Please close the rear of a robot's joint motor with a part that also carries the rear bearing, the brake and the electronics' standoffs.

Datum is the housing's rear end face, positive rearward, in mm. The housing's bore is 85, its outside 91, with three radial holes for countersunk M2.5 screws at −4. The finished drive goes into its link through a 91 bore. Ahead lie the windings (inside diameter 65, ending at −8) and the rotor (ending at −11.5, hollow to 45). The bearing, 32 outside, sits from −15.5 to −8.5. Behind it a wave washer needs 1.6 and pushes with 50 N. The brake is 56 across and 13 long, its front at −5.9, with three M3 screws on a 49 circle. Three M3 standoffs stand on a 64 circle, with their feet at +2.7. The motor's six-core lead, 4 thick, leaves at 31.5 radius with its plug already on. Seen from the rear and counted anticlockwise, the radial holes lie at 0°, 120° and 240°, the lead at 180°, and both the brake's screws and the standoffs at 90°, 210° and 330°.

The brake holds 1.4 N·m. Quantity: 1,200 yearly.

To keep the joint short, this cover reaches forward into the motor. A 38 mm boss enters the hollow rotor and holds the bearing there, and a 63 mm step dips inside the windings.

It is turned from 6061, since bearing, brake and housing must be concentric. The 32 mm bore takes bearing and washer and ends at a 1 mm lip, against which the washer pushes. Behind it a 56 mm recess, 8.6 mm deep, centres the brake, so its screws only clamp. The floor between is 4.5 mm thick and takes the three M3 threads right through.

An 85 mm spigot fits the housing and has three radial M2.5 threads. The rim outside is 90.6 mm, so it passes the link's bore. Its rear face carries the standoffs' threads.

The lead needs a 6 mm notch, open at the edge, because the plug would not pass a hole. With its round end centred on the lead, it would leave only about 0.5 mm of metal beside the brake's recess, and at the rear face the recess's chamfer would thin that to under 0.1 mm, a sharp edge beside the lead. So the notch ends 0.5 mm further out, at 29 radius, and still clears the lead by 0.5 mm. That leaves about 1 mm of metal, and almost 0.6 mm at the rear face, which I accept, as nothing loads that spot.

The model, in FreeCAD:

```python
"""Large rear cover. z runs rearward from where the drive's flange seats in its link; the housing's rear end face, the brief's datum, lies at z = 71.3."""

import math
import FreeCAD as App
import Part
from FreeCAD import Vector

PITCH = {2.5: 0.45}
SUNK_BY = 0.2  # a countersunk head lies so far under the surface
DRILL_POINT = 140
PILOT_PLAY = 0.04
EDGE = 0.4  # chamfer on turned corners

BODY_WALL, WEB, BEARING_LIP = 3, 8, 1  # round the stator; between gear and motor; before a ball bearing
COVER_SPIGOT = 7
COVER_FLOOR = 4.5
NOTCH_OUT = 0.5  # the notch's round end lies so far outward of the lead's middle, which leaves metal beside the recess's chamfer
COVER_SCREW_Z = 3
WASHER_H = 1.6
CUP_BOSS_H = 0.5  # the hub's face under the flexspline stands so far proud of the lip that clamps the bearing
ROTOR_OVERHANG = 2
RUNNING = 0.5
ENCODER_T = 2
ENCODER_GAP = 1
TUBE_BALL_GAP = 0.8
POSTS_AT = 90  # degrees: standoffs and brake screws

# The given sizes
gear_d, stator_bore, stack, motor_l = 85, 63, 13, 24
shoulder, lip, cup_l, spline_w = 5.5, 4, 21.8, 10
rear_gap, rear_ball, brake, standoff_h = -4, (20, 32, 7), (56, 13), 12
brake_screws = (3, 3, 49, POSTS_AT)  # count, d, pcd, start
posts = (3, 3, 64, POSTS_AT)
lead_way, lead_notch = (180, 31.5), 6
COVER_SCREW = (2.5, 8)

# The levels that follow from them
body_d = gear_d + 2 * BODY_WALL
cup_z = lip - shoulder + CUP_BOSS_H
spline_z = cup_z + cup_l
web_z = spline_z + spline_w
motor_z = web_z + WEB
stator_z = motor_z + RUNNING
stack_z = stator_z + (motor_l - stack) / 2
rotor_end = stack_z + stack + ROTOR_OVERHANG
cover_z = stator_z + motor_l + 1
rear_z = rotor_end + rear_gap
back_z = rear_z + rear_ball[2] + WASHER_H + BEARING_LIP
brake_z = back_z + brake[1]
ring_z = brake_z + ENCODER_GAP
output_ring_z = ring_z + ENCODER_T + ENCODER_GAP
tube_ball_z = output_ring_z + ENCODER_T + TUBE_BALL_GAP
spider_z = tube_ball_z + TUBE_BALL_GAP
rim_z = spider_z - standoff_h
cover_floor_z = back_z - COVER_FLOOR  # the front of the floor under the brake; it lies inside the stator's end turns


def half_section(z, outside, inside, edge=EDGE):
    """The half section of a round piece. Each side starts at z, then has (diameter, z to) for each step; corners that stand out are chamfered."""
    def side(steps):
        points, at = [], z
        for d, to in steps:
            points += [Vector(d / 2, 0, at), Vector(d / 2, 0, to)]
            at = to
        return points

    corners = side(outside) + side(inside)[::-1]
    points = []
    for a, b, c in zip(corners[-1:] + corners, corners, corners[1:] + corners[:1]):
        if (b - a).cross(c - b).y < 0:
            points += [b + (a - b).normalize() * edge, b + (c - b).normalize() * edge]
        else:
            points.append(b)
    return Part.Face(Part.makePolygon(points + points[:1]))


def through_holes(screws, z, depth):
    """A circle of through holes, with their mouths to the rear."""
    count, d, pcd, start = screws
    holes = []
    for k in range(count):
        angle = math.radians(start + 360 * k / count)
        foot = Vector(pcd / 2 * math.cos(angle), pcd / 2 * math.sin(angle), z - depth - 0.3)
        holes.append(Part.makeCylinder(d / 2, depth + 0.6, foot))
    return holes


def thread_for(d, grip):
    """How deep a blind hole is tapped for a screw that goes so far in."""
    return round(grip + 1.5 * PITCH[d] + 0.1, 1)


def core_depth(d, depth):
    """How deep the drill's full diameter goes under a blind thread."""
    return round(depth + 1.5 * PITCH[d] + 0.2, 1)


def blind_thread(d, depth):
    """A blind tapped hole with its mouth at the origin and z pointing out of the metal."""
    r, lead, cone = d / 2, 0.3, 1 / math.tan(math.radians(DRILL_POINT / 2))
    core, deep = r - PITCH[d] / 2, core_depth(d, depth)
    points = [(0, lead), (r, lead), (r, -depth), (core, -depth), (core, -deep), (0, -deep - core * cone), (0, lead)]
    profile = Part.Face(Part.makePolygon([Vector(x, 0, z) for x, z in points]))
    return profile.revolve(Vector(0, 0, 0), Vector(0, 0, 1), 360)


def race_d(ball):
    """Where a ball bearing's inner ring is taken to end."""
    return round(ball[0] + 0.32 * (ball[1] - ball[0]), 1)


def cover_screw_holes():
    d, length = COVER_SCREW
    hole = blind_thread(d, thread_for(d, length + SUNK_BY - BODY_WALL))
    hole.rotate(Vector(0, 0, 0), Vector(0, 1, 0), 90)
    hole.translate(Vector(gear_d / 2, 0, cover_z + COVER_SCREW_Z))
    return [hole.rotated(Vector(0, 0, 0), Vector(0, 0, 1), angle) for angle in (0, 120, 240)]


def make_notch():
    angle, r = lead_way
    start, end, half = r + NOTCH_OUT, body_d / 2, lead_notch / 2
    a, b = Vector(start, half, rear_z), Vector(start, -half, rear_z)
    c, d = Vector(end, -half, rear_z), Vector(end, half, rear_z)
    outline = Part.Wire([
        Part.Arc(a, Vector(start - half, 0, rear_z), b).toShape(),
        Part.LineSegment(b, c).toShape(),
        Part.LineSegment(c, d).toShape(),
        Part.LineSegment(d, a).toShape(),
    ])
    notch = Part.Face(outline).extrude(Vector(0, 0, rim_z - rear_z))
    return notch.rotated(Vector(0, 0, 0), Vector(0, 0, 1), angle)


def make_rear_cover():
    # its recess centres the brake. The notch is open, so that the motor's lead goes in with its plug on
    section = half_section(
        rear_z,
        [(rear_ball[1] + 6, cover_floor_z), (stator_bore, cover_z), (gear_d, cover_z + COVER_SPIGOT), (body_d - 0.4, rim_z)],
        [(rear_ball[1], back_z - BEARING_LIP), (race_d(rear_ball) + 1.5, back_z), (brake[0] + PILOT_PLAY, rim_z)],
    )
    section.rotate(Vector(0, 0, 0), Vector(0, 0, 1), lead_way[0])  # the seam of the outer faces falls in the notch
    cover = section.revolve(Vector(0, 0, 0), Vector(0, 0, 1), 360)
    cover = cover.cut(make_notch())
    holes = through_holes(brake_screws, back_z, back_z - cover_floor_z)
    holes += through_holes(posts, rim_z, rim_z - cover_z)
    holes += cover_screw_holes()
    for hole in holes:
        cover = cover.cut(hole)
    return cover


result = make_rear_cover()
Part.show(result)
```
